A turret with five objectives clicks into place when a sprung roller drops into notches in its rim. We need the piece that carries the roller's leaf spring on the fixed dish above the rim.

Measure outward from the turret axis, up from the roller's mid-plane, and along the rim from the roller.

- Dish: a flat 48.1 mm out, reaching 13.7 mm to either side and from 5.6 to 16 mm up. Two M2 threads at ±4 mm along, 13.5 mm up.
- Leaf: 12 mm wide, its inner face 52.1 mm out. Two M2 screws from outside clamp it 18 mm along, at ±3 mm height. The first 15 mm from the roller must bend freely.
- Roller: 7 mm across, centred 50.6 mm out, on an upright pin 10 mm long. It moves 0.9 mm outward between notches.
- Turning rim: radius 48 mm, top 4.4 mm up.

The roller pushes outward with an estimated 10.6 N on the rim. Indoor use, 120 pieces a year.

Dish flat and leaf seat are parallel and 4 mm apart, so a flat piece of 4 mm sheet joins them without a bend or a milled step. I cut it by laser from 5052-H32; the holes and threads follow in a jig.

The outline is an L. A bar 30 mm long and 9 mm high lies on the dish's flat and takes the two M2 screws. Its lower edge is 7 mm above the roller's mid-plane, which leaves 2 mm over the roller's pin.

The leg goes down beside the roller, from 15 to 23 mm along. Starting there, it leaves the leaf its 15 mm of free length, and the round rim has already fallen back 2.5 mm from the leg's inner face. The leg ends level with the leaf's lower edge and backs its full width. Its M2 threads run through all 4 mm, ten pitches.

The roller's push twists the leg's 8 x 4 mm section with 10.6 x 19 = 201 N mm. That is 201 / (0.246 x 8 x 4²) = 6.4 MPa, so the leaf does the bending.

The part in build123d (millimetres):

```python
"""Detent bracket. Reaches from the dish's flat down beside the turning rim. The turret axis is z, y points outward through the roller, and the roller's mid-plane lies at z = -73"""

from build123d import *

UP, DOWN, LEFT, RIGHT, FRONT, BACK = (Vector(v) for v in ((0, 0, 1), (0, 0, -1), (-1, 0, 0), (1, 0, 0), (0, -1, 0), (0, 1, 0)))
CUT = Mode.SUBTRACT
LOW = (Align.CENTER, Align.CENTER, Align.MIN)
CLEARANCE = {2: 2.4, 2.5: 2.9, 3: 3.4, 4: 4.5, 5: 5.5, 6: 6.6, 8: 9}
COUNTERBORE = {2: 4.5, 2.5: 5, 3: 6, 4: 8, 5: 10, 6: 11, 8: 15}
NOSE_D = 96
DISH_TOP = -57
ROLLER = (3, 7, 3)
DETENT_Z = -73
DETENT_DIP = 0.9
LEAF_W = 12
LEAF_END = 23
LEAF_SCREWS = (18, 3)
KNUCKLE_BORE = 2.95
DETENT_BRACKET_T, DETENT_BAR, DETENT_LEG, DETENT_SCREWS = 4, (-7, -66), 15, (4, -59.5)


def both(*values):
    """Each value to either side of zero."""
    return [side * v for v in values for side in (-1, 1)]


def grid(xs, ys, zs):
    """Every point of these coordinates; each is a number or several."""
    xs, ys, zs = ([v] if isinstance(v, (int, float)) else v for v in (xs, ys, zs))
    return [Vector(x, y, z) for x in xs for y in ys for z in zs]


def row(middle, pitch, count):
    return [middle + (k - (count - 1) / 2) * pitch for k in range(count)]


def facing(way, points):
    """Places at the points, with their z axis that way."""
    across = BACK if abs(way.X) > 0.99 else RIGHT - way * way.X
    return [Plane(p, across, way).location for p in points]


def boss(points, way, d, length, mode=Mode.ADD):
    with Locations(*facing(way, points)):
        Cylinder(d / 2, length, align=LOW, mode=mode)


def bore(points, way, d, depth):
    boss(points, way, d, depth, CUT)


def clear(points, way, m, depth, sink=0):
    """Clearance holes, counterbored for cap screws by sink."""
    bore(points, way, CLEARANCE[m], depth)
    if sink:
        bore(points, way, COUNTERBORE[m], sink)


def outline(plane, corners):
    """A closed sketch through corners (u, v) or (u, v, radius)."""
    with BuildSketch(plane) as sketch:
        with BuildLine():
            Polyline(*[c[:2] for c in corners], close=True)
        make_face()
        for corner in corners:
            if len(corner) > 2 and corner[2] > 0:
                fillet(sketch.vertices().sort_by_distance((*corner[:2], 0))[0], corner[2])
    return sketch.sketch


def prism(axis, span, corners, mode=Mode.ADD):
    """An outline drawn across an axis and extruded along it: (y, z) for x, (x, z) for y, (x, y) for z."""
    plane, way = {"x": (Plane.YZ, RIGHT), "y": (Plane.XZ, BACK), "z": (Plane.XY, UP)}[axis]
    extrude(outline(Plane(way * min(span), plane.x_dir, plane.z_dir), corners), amount=max(span) - min(span), dir=way, mode=mode)


ROLLER_SPOT = Vector(0, NOSE_D / 2 - DETENT_DIP + ROLLER[1] / 2, DETENT_Z)
LEAF_Y = ROLLER_SPOT.Y + KNUCKLE_BORE / 2
DETENT_Y = LEAF_Y - DETENT_BRACKET_T
DETENT_SPOTS, LEAF_SPOTS = grid(both(DETENT_SCREWS[0]), DETENT_Y, DETENT_SCREWS[1]), grid(LEAF_SCREWS[0], LEAF_Y, row(DETENT_Z, 2 * LEAF_SCREWS[1], 2))

(start, under), foot = DETENT_BAR, DETENT_Z - LEAF_W / 2
with BuildPart() as bracket:
    prism("y", (DETENT_Y, LEAF_Y), [(start, DISH_TOP, 1), (start, under, 1), (DETENT_LEG, under, 2), (DETENT_LEG, foot, 1), (LEAF_END, foot, 1), (LEAF_END, DISH_TOP, 6)])
    clear(DETENT_SPOTS, BACK, 2, DETENT_BRACKET_T)
    bore(LEAF_SPOTS, FRONT, 2, DETENT_BRACKET_T)

result = bracket.part
```
